A roller conveyor stands on four hollow legs, 150 x 60 mm in section, and needs a foot under each. Measured from the leg's centre, an upright guide 124 mm wide and 10 mm thick is welded to the foot, from 16 to 26 mm in front; it slides inside the leg for levelling. As set, the leg ends 15 mm above the floor, and it should be able to come down a little from there. Each foot carries about 930 N. An M12 floor anchor must hold it in place, and has to be drilled and tightened behind the leg with the conveyor standing. From the middle of each of the two front legs a tie 60 mm wide runs back, its underside 340 mm above the floor. That makes 400 feet a year.

The leg's end leaves 15 mm, so a flat plate suits better than a built-up foot. I take 8 mm S235, which leaves 7 mm for lowering. Its main part matches the leg's 150 x 60 mm outline and presses on the floor with only 0.1 MPa.

The anchor cannot go under the leg, so an ear 75 mm wide reaches 50 mm out behind. Its 14 mm hole is 28 mm from the leg's face, enough for a washer and a socket. Half the leg's width is plenty for one anchor and saves plate.

The ear stands to the right (+X), with its middle and its hole 80 mm from the leg's middle. A hammer drill of about 300 mm with 100 mm of bit needs some 400 mm of height, where the tie of a front leg leaves 340 mm. An ear within the leg's width would put the hole's centre 37.5 mm from the middle, only 7.5 mm clear of the tie's side; at 80 mm, the drill has 50 mm beside the tie. The conveyor's terminal box hangs 30 mm to the right of the right front leg's hole, but 410 mm up, and it can slide away along its beam.

So that the ear does not hang on a neck of 32.5 mm, the plate runs on 42.5 mm beside the leg, over the full 60 mm of its depth.

Laser cutting gives outline and hole in one pass. Corners have an 8 mm radius, also the inner one beside the ear, where a sharp notch would concentrate any pull from the anchor. The plate is tumbled before the guide is welded on.

The part in CadQuery (millimetres):

```python
"""Leg foot. Its ear takes an M12 floor anchor, which keeps the conveyor where it was set. The front is -Y."""

import cadquery as cq

LEG = (150, 60)
LEG_WALL = 4
LEG_FOOT = (*LEG, 8)
EAR_X, EAR_W = 80, 75  # the ear's middle and width; a drill passes beside the tie that runs back from a front leg

side, face = LEG_FOOT[0] / 2, LEG_FOOT[1] / 2
left, right = EAR_X - EAR_W / 2, EAR_X + EAR_W / 2  # sides of the ear
foot = (
    cq.Workplane("XY")
    .polyline([(-side, -face), (right, -face), (right, face + 50), (left, face + 50), (left, face), (-side, face)])
    .close()
    .extrude(LEG_FOOT[2])
    .edges("|Z")
    .fillet(2 * LEG_WALL)
    .faces(">Z")
    .workplane(origin=(EAR_X, face + 28, 0))
    .hole(14)
)

result = foot
```
